The aircraft's 600 g battery slides into a sheet-metal bay from the rear. On one side it has a channel 18 wide and 5 deep, flared to 22 at its leading end; the channel on the other side is 30 wide. Design the guide for the narrow channel. It must find the channel before the pack is inside, and centre the pack for its contacts.

The guide lies on the bay's wall, which is 1 mm thick and 0.5 from the pack's side. Behind the guide the wall has a window, from -7 to 35 along the bay and 34 high, which the guide bridges. M3 screws with nuts pass through the wall at -14, 42 and 51 along the bay. The bay's mouth is at 80, and the seated pack covers -26 to 99. The bay's floor carries the pack's weight. A 10 g jolt upward puts 30 N on this guide. It sees sun and dust. Quantity: 150 a year.

At 150 a year a printed strip needs no tool, and ASA stands sunlight. It prints flat on its wall side, without supports.

The guide is 17.6 wide and 5.3 high, which leaves 0.2 on each side of the channel and 0.2 at its floor. It starts at -22 and stands 8 mm out of the bay's mouth. There it narrows by 2 a side and drops by 2, so the flared channel finds it even when the pack is 4 mm too high or too low, or 2 mm too near this wall.

Only the two edges guide, so I make them ribs 3 wide with a 0.9 web between. Round the screws the web thickens to 2.9. A button head, 1.65 high, then stays 0.75 below the ribs and can't touch the pack. The 30 N spreads over about 100 mm of rib, 0.3 N on each millimetre, and bends the rib with about 1 MPa. The web at its foot is thinner, and over the wall's window nothing backs it. A push at the rib's top, 4.85 above the web's middle, bends the web with 0.3 x 4.85 / (0.9² / 6), or about 11 MPa, still under half of what printed ASA bears. The nose has no web, and its prongs thin to 1 mm at their tips, the first place to wear.

The model, in build123d:

```python
"""Key guide."""

from build123d import *

CLEAR = {2: 2.2, 2.5: 2.7, 3: 3.4}
PACK_W = 100
CHANNELS = {1: 30, -1: 18}
CHANNEL_DEPTH = 5
BAY_TO = 80
TRAY_T = 1
TRAY_W = 103
GUIDE_PLAY, GUIDE_FROM, GUIDE_NOSE, GUIDE_TAPER, GUIDE_RIB, GUIDE_WEB, GUIDE_BOSS = 0.2, -22, 8, 2, 3, 0.9, 2.9
GUIDE_T = (TRAY_W - PACK_W) / 2 - TRAY_T + CHANNEL_DEPTH - GUIDE_PLAY
GUIDE_HOLES, LATCH_ROOT = (-14, 42, 51), 55  # the last two share one thick part of the web, from LATCH_FROM to LATCH_ROOT; the latch itself is on the other guide
LATCH_FROM = 37


def both_sides(half):
    return half + [(-x, y) for x, y in reversed(half)]


def outline(points, radius=0, plane=Plane.XY):
    with BuildSketch(plane) as sketch:
        with BuildLine():
            Polyline(*points, close=True)
        make_face()
        if radius:
            fillet(sketch.vertices(), radius)
    return sketch.sketch


def discs(points, d, plane=Plane.XY):
    with BuildSketch(plane) as sketch:
        with Locations(*points):
            Circle(d / 2)
    return sketch.sketch


def level(z):
    return Plane.XY.offset(z)


def cut(sketch, depth, plane=Plane.XY):
    extrude(sketch, amount=depth, dir=plane.z_dir, mode=Mode.SUBTRACT)


def raised(sketch, height, plane=Plane.XY):
    extrude(sketch, amount=height, dir=plane.z_dir)


def holes(plane, d, depth, points=((0, 0),)):
    """Holes that go into the face on that plane."""
    cut(discs(points, d, plane), -depth, plane)


channel = CHANNELS[-1]

half, tip = channel / 2 - GUIDE_PLAY, BAY_TO + GUIDE_NOSE
with BuildPart() as guide:
    raised(outline(both_sides([(half, GUIDE_FROM), (half, BAY_TO), (half - GUIDE_TAPER, tip)])), GUIDE_T)
    extrude(outline([(BAY_TO, GUIDE_T), (tip, GUIDE_T - GUIDE_TAPER), (tip, GUIDE_T)], plane=Plane.YZ), amount=half, both=True, mode=Mode.SUBTRACT)
    steps = [(GUIDE_FROM, GUIDE_BOSS), (GUIDE_HOLES[0] + 6, GUIDE_BOSS), (GUIDE_HOLES[0] + 6, GUIDE_WEB), (LATCH_FROM, GUIDE_WEB), (LATCH_FROM, GUIDE_BOSS), (LATCH_ROOT, GUIDE_BOSS), (LATCH_ROOT, GUIDE_WEB), (BAY_TO, GUIDE_WEB)]
    extrude(outline([*steps, (BAY_TO, 0), (tip, 0), (tip, GUIDE_T), (GUIDE_FROM, GUIDE_T)], plane=Plane.YZ), amount=half - GUIDE_RIB, both=True, mode=Mode.SUBTRACT)
    holes(level(GUIDE_BOSS), CLEAR[3], GUIDE_BOSS, [(0, y) for y in GUIDE_HOLES])

result = guide.part
```
